In a strapping tool this leg presses a toothed foot onto the strap, and the strap's own pull, 2 kN rearward, must tighten the grip. From the leg's axis, with z measured from the middle of the body, the pad lies 16.5 mm below and the strap, 1 to 1.5 mm thick at full load, at z 17 to 37; the foot is 7.2 mm deep under its 4 mm pivot screw and has two lugs 3.4 mm wide. The leg turns in 12 mm bores at z 10.2 to 16 and -11.5 to -16, and a release lever at z -7.4 is joined to it by a 4 mm cross pin. Production is 20,000 a year, for damp halls.

For the pull to wedge the foot down, its pivot sits 9.5 mm from the axis, 12 degrees ahead of straight below. On 1 mm strap the leg then leans 29 degrees and 2 kN clamps with up to 3.6 kN; on 1.5 mm it leans 35 degrees, where the foot needs more bite. A lobe lands on the foot before dead centre, so the leg cannot swing through.

Together the forces make 4.1 kN, 14 mm from the middle of the near bearing: about 350 MPa in the 12 mm shaft. Toughened 42CrMo4 takes that. Shaft and head are one investment casting, then turned, drilled and ground.

Three plates straddle the foot's lugs, so the pivot screw is sheared in four places. The first plate is tapped M4 and holds it. Only 1.35 mm of steel lies under the pivot hole, less than is usual, but the clamp bears upward and that side carries just the foot's weight and a light spring.

The model, in FreeCAD:

```python
"""Gripper leg."""

from math import acos, atan2, cos, degrees, hypot, radians, sin, tan

import FreeCAD as App
import Part
from FreeCAD import Vector


def polar(r, angle, about=(0, 0)):
    return about[0] + r * cos(radians(angle)), about[1] + r * sin(radians(angle))


AXIS_H = 26.5
LEG_AT = (47, AXIS_H)
PLAY = 0.06  # running fits, off the shaft; all are greased at assembly
PIN_D = 4
SCREW_D = 4
PAD_H = 10
REST = 36
ARM_LOW = 9
LEG_D, LEG_BACK = 12, -15.5
LEG_R, LEG_PLATES = 8.5, [(16.2, 21), (25, 30), (34, 37.5)]
LOBE, NECK_D, CAP_R, CAP_H = (-7.3, -7.4, 5), 13.6, 5, 0.8
LEG_PARTING = degrees(atan2(-LOBE[1], -LOBE[0]))
THROW, WEDGE, ROCK, LUG_R = 9.5, 12, 30, 3.4
PIVOT = polar(THROW, 270 - WEDGE)
FOOT_T = 3.5
FOOT_LOW = PAD_H - AXIS_H - PIVOT[1]
FOOT_TOP = FOOT_LOW + FOOT_T
COIL_X = -6.3
COIL_D = 3
COIL_L = 9
COIL_SEAT = 1
COIL_LOW, COIL_Z = PIVOT[1] + FOOT_TOP - COIL_SEAT, sum(LEG_PLATES[1]) / 2
PIVOT_HOLE = 4.1
RELEASE_L = 46
RELEASE_SIDES = (-10.8, -3.9)
ROLLER_D = 12
RELEASE_ANGLE = 90 + REST - degrees(acos((ARM_LOW - ROLLER_D / 2 + LEG_AT[0] * sin(radians(REST))) / RELEASE_L))
CROSS_PIN_ANGLE = 68
CROSS_PIN_Z = sum(RELEASE_SIDES) / 2


def belt(z, *wheels):
    """The outline, at height z, of a belt that runs anticlockwise round (x, y, r): r = 0 is a corner, r < 0 a hollow."""

    def point(wheel, angle):
        return Vector(*polar(wheel[2], angle, wheel), z)

    following = wheels[1:] + wheels[:1]
    sides = [
        degrees(atan2(b[1] - a[1], b[0] - a[0]) - acos((a[2] - b[2]) / hypot(b[0] - a[0], b[1] - a[1])))
        for a, b in zip(wheels, following)
    ]
    edges = []
    for a, b, side, onward in zip(wheels, following, sides, sides[1:] + sides[:1]):
        edges.append(Part.LineSegment(point(a, side), point(b, side)).toShape())
        if b[2] != 0:
            turn = (onward - side) % 360
            if b[2] < 0:
                turn -= 360
            edges.append(Part.Arc(point(b, side), point(b, side + turn / 2), point(b, onward)).toShape())
    return Part.Wire(edges)


def rod(d, start, end, at=(0, 0)):
    return Part.makeCylinder(d / 2, end - start, Vector(*at, start))


def leg_head():
    # The lobe lands on the foot 6 degrees before dead centre; the heel ends the foot's rocking the other way
    heel = polar(4.2, ROCK, polar(-FOOT_TOP - 2, ROCK - 90, PIVOT))
    head = rod(NECK_D, LEG_PLATES[0][1], LEG_PLATES[2][0], polar(1, LEG_PARTING))
    for start, end in LEG_PLATES:
        outline = belt(start, (0, 0, LEG_R), LOBE, (*PIVOT, LUG_R), (*heel, 2))
        plate = Part.Face(outline).extrude(Vector(0, 0, end - start))
        rims = [e for e in plate.Edges if e.BoundBox.ZLength < 0.1]
        head = head.fuse(plate.makeFillet(0.6, rims))
    cap_low = LEG_PLATES[2][1]
    inset = CAP_H * tan(radians(15))
    cap = Part.makeLoft(
        [
            belt(cap_low, (0, 0, CAP_R), (-3.8, 0, 2)),
            belt(cap_low + CAP_H, (0, 0, CAP_R - inset), (-3.8, 0, 2 - inset)),
        ],
        True,
        True,
    )
    return head.fuse(cap)


coil_pocket = Part.makeCylinder(
    COIL_D / 2 + 0.2, COIL_L, Vector(PIVOT[0] + COIL_X, COIL_LOW, COIL_Z), Vector(0, 1, 0)
)
cross_pin_axis = Vector(*polar(1, RELEASE_ANGLE + CROSS_PIN_ANGLE), 0)
cross_pin_hole = Part.makeCylinder(
    PIN_D / 2, 2 * LEG_D, Vector(0, 0, CROSS_PIN_Z) - cross_pin_axis * LEG_D, cross_pin_axis
)

shaft = rod(LEG_D - PLAY, LEG_BACK, LEG_PLATES[0][0])
shaft = shaft.makeChamfer(0.6, [e for e in shaft.Edges if e.BoundBox.ZMax < LEG_BACK + 0.1])

leg = (
    shaft.fuse(leg_head())
    .cut(rod(SCREW_D, *LEG_PLATES[0], PIVOT))
    .cut(rod(PIVOT_HOLE, LEG_PLATES[1][0], 40, PIVOT))
    .cut(coil_pocket)
    .cut(cross_pin_hole)
    .removeSplitter()
)

result = leg
Part.show(result)
```
